The top of our vertical motor needs a shield that closes the frame, guides the shaft and carries a brake. Datum: the frame's top face, z up.

The frame's bore is 125 mm. Four M5 tie bolts on a 143 mm circle, from 45°, have their heads' seats at z = 20. The bearing is 52 × 15 mm with its lower face at z = 12; it must float under a spring washer 2.4 mm high. A 25 mm shaft goes on upward. The brake (16 N m, 116 mm across) sits at z = 37 on three M6 on a 102 mm circle, at 30°, 150° and 270°. Its lead comes down 55 mm from the axis, at 135°, to a round socket, 5.9 × 17 mm, that is glued into the shield. Its cover, 121 mm inside, rests at z = 28 and is held by two M4 screws from the side, at z = 32.5, at 90° and 180°. An encoder head hangs from z = 12 on two M3, 30 mm from the axis, at -27° and 7°.

Brake and encoder leads must reach a panel socket with an M16 × 1.5 shank. Keep a driver's way open to six screws on a 170 mm circle, from 30°. Yearly need: 600.

About a quarter of this shield's bulk is room for leads, and a casting gives that room free. It is sand cast in A356 with a ring channel round the bearing hub, 20 mm deep from the frame's face and left as cast. Spigot and bearing seat are turned in one chucking, so the shaft runs true in the frame.

The seat runs from z = 12 to 29.4: the bearing's 15 mm plus 2.4 mm for the washer. A lip of 28 mm bore above it clears the shaft and backs the washer.

The body is 156 mm across, which leaves 7 mm to the centres of the outer screws. A 120.8 mm boss centres the brake cover. The roof under the brake is 17 mm thick and takes the M6 threads. A 6 mm hole lets the brake's lead down into the channel. The socket sits at 105°, between the drivers' ways at 90° and 150°.

The part in OpenSCAD (millimetres):

```openscad
// Upper end shield.

$fn = 96;

SLIP = 0.04;  // comes off every spigot
DRAFT = 1.5;
PITCH = [[3, 0.5], [4, 0.7], [5, 0.8], [6, 1], [8, 1.25], [10, 1.5], [12, 1.75]];
CLEARANCE = [[3, 3.4], [4, 4.5], [5, 5.5], [6, 6.6], [8, 9]];
BEARING_6205 = [25, 52, 15, 7.9, 9];
FRAME_SPIGOT_L = 4;
FRAME_SPIGOT_BORE = 118;
STATOR_D = 125;
TOP_D = 156;
TOP_H = 28;
TOP_BOSS_H = 9;
TOP_ROOM_H = 20;
TOP_HUB_D = 66;
TOP_BEARING = 12;
TOP_LIP_D = 28;
WAVE_ROOM = 2.4;
TIE_PCD = 143;
TIE_BOLTS = 4;
TIE_COUNTERBORE = [9.5, 8];
SENSOR_TURN = -10;
SENSOR_SCREW_R = 30;
SENSOR_SCREW_TURN = 17;
SENSOR_THREAD = 6;
SOCKET_TURN = 105;  // clear of the motor screws' driver
SOCKET_R = 77;
SOCKET_H = 11.5;
SOCKET_THREAD = [16, 1.5];  // IEC 61076-2-101 M12 A
SOCKET_SPOT_D = 22;
SOCKET_TAIL = 19;
COVER_D = 124;
COVER_T = 1.5;
COVER_SCREW_TURNS = [90, 180];
COVER_SCREW_H = 4.5;
BRAKE_PCD = 102;
BRAKE_SCREW_TURNS = [30, 150, 270];
BRAKE_LEAD_R = 55;
BRAKE_LEAD_TURN = 135;
BRAKE_LEAD_HOLE = 6;
SLOPE = tan(DRAFT);
eps = 0.01;

function polar(r, degrees) = [r * cos(degrees), r * sin(degrees)];

function bolt_circle(pcd, count, first, step) =
    [for (k = [0 : count - 1]) polar(pcd / 2, first + k * step)];

function unit(v) = v / norm(v);

// An arc of radius r about c, the short way from direction u to direction v.
function arc(c, r, u, v, steps = 24) =
    let (turn = acos(u * v))
    [for (k = [0 : steps])
        c + r * (sin(turn * (1 - k / steps)) * u + sin(turn * k / steps) * v) / sin(turn)];

function corner(before, point, after) =
    let (here = [point.x, point.y])
    len(point) == 2 ? [here] :
    let (
        back = unit([before.x, before.y] - here),
        on = unit([after.x, after.y] - here),
        size = point[3]
    )
    point[2] == "C" ? [here + back * size, here + on * size] :
    let (
        half = acos(back * on) / 2,
        reach = size / tan(half),
        centre = here + unit(back + on) * size / sin(half)
    )
    arc(centre, size, unit(here + back * reach - centre), unit(here + on * reach - centre));

// The points of a closed outline. A corner may end in "C", size (a chamfer) or "R", size (a radius).
function trace(points) =
    let (n = len(points))
    [for (i = [0 : n - 1])
        each corner(points[(i + n - 1) % n], points[i], points[(i + 1) % n])];

// A blind coarse thread down from z = 0, drilled two pitches deeper.
module tapped(d, depth) {
    pitch = lookup(d, PITCH);
    core = round((d - pitch + 0.01) * 10) / 10;
    end = depth + 2 * pitch;
    rotate_extrude()
        polygon([
            [0, eps], [d / 2, eps], [d / 2, -depth], [core / 2, -depth],
            [core / 2, -end], [0, -end - 0.3 * core]
        ]);
}

TIE_PLACES = bolt_circle(TIE_PCD, TIE_BOLTS, 45, 360 / TIE_BOLTS);
TOP_SEAT = TOP_BEARING + BEARING_6205[2] + WAVE_ROOM;

// From the face that lies on the frame. The leads' channel round the hub stays as cast.
module upper_shield_outline() {
    spigot = (STATOR_D - SLIP) / 2;
    room = FRAME_SPIGOT_BORE / 2;
    boss = COVER_D / 2 - COVER_T - 0.1;
    seat = BEARING_6205[1] / 2;
    top = TOP_H + TOP_BOSS_H;
    polygon(trace([
        [TOP_LIP_D / 2, top],
        [boss, top, "C", 0.7],
        [boss, TOP_H],
        [TOP_D / 2, TOP_H, "C", 0.7],
        [TOP_D / 2, 0, "C", 0.7],
        [spigot, 0],
        [spigot, -FRAME_SPIGOT_L, "C", 0.7],
        [room, -FRAME_SPIGOT_L],
        [room - (TOP_ROOM_H + FRAME_SPIGOT_L) * SLOPE, TOP_ROOM_H, "R", 3],
        [TOP_HUB_D / 2 + (TOP_ROOM_H - TOP_BEARING) * SLOPE, TOP_ROOM_H, "R", 3],
        [TOP_HUB_D / 2, TOP_BEARING],
        [seat, TOP_BEARING, "C", 0.7],
        [seat, TOP_SEAT],
        [TOP_LIP_D / 2, TOP_SEAT]
    ]));
}

BRAKE_PLACES = [for (a = BRAKE_SCREW_TURNS) polar(BRAKE_PCD / 2, a)];
BRAKE_LEAD_AT = polar(BRAKE_LEAD_R, BRAKE_LEAD_TURN);
SENSOR_PLACES = bolt_circle(2 * SENSOR_SCREW_R, 2, SENSOR_TURN - SENSOR_SCREW_TURN, 2 * SENSOR_SCREW_TURN);
COVER_THREAD = 8;

module tie_hole() {
    translate([0, 0, -TOP_H - eps])
        cylinder(d = lookup(5, CLEARANCE), h = TOP_H + 2 * eps);
    translate([0, 0, -TIE_COUNTERBORE[1]])
        cylinder(d = TIE_COUNTERBORE[0], h = TIE_COUNTERBORE[1] + eps);
}

// Down from z = 0.
module hole(d, depth) {
    translate([0, 0, -depth])
        cylinder(d = d, h = depth + eps);
}

module cover_screw_places(r, z) {
    for (a = COVER_SCREW_TURNS)
        rotate([0, 0, a])
            translate([r, 0, z])
                rotate([0, 90, 0])
                    children();
}

module socket_place() {
    rotate([0, 0, SOCKET_TURN - 90])
        translate([0, SOCKET_R, SOCKET_H])
            rotate([-90, 0, 0])
                children();
}

module shield() {
    difference() {
        rotate_extrude($fn = 288)
            upper_shield_outline();

        for (place = TIE_PLACES)
            translate([place.x, place.y, TOP_H])
                tie_hole();

        translate([0, 0, TOP_H + TOP_BOSS_H]) {
            for (place = BRAKE_PLACES)
                translate(place)
                    hole(6, TOP_H);
            translate(BRAKE_LEAD_AT)
                hole(BRAKE_LEAD_HOLE, TOP_H);
        }

        cover_screw_places(COVER_D / 2 - COVER_T, TOP_H + COVER_SCREW_H)
            tapped(4, COVER_THREAD);

        for (place = SENSOR_PLACES)
            translate([place.x, place.y, TOP_BEARING])
                rotate([180, 0, 0])
                    tapped(3, SENSOR_THREAD);

        socket_place() {
            cylinder(d = SOCKET_SPOT_D, h = 5);
            hole(SOCKET_THREAD[0], SOCKET_TAIL + 2);
        }
    }
}

shield();
```
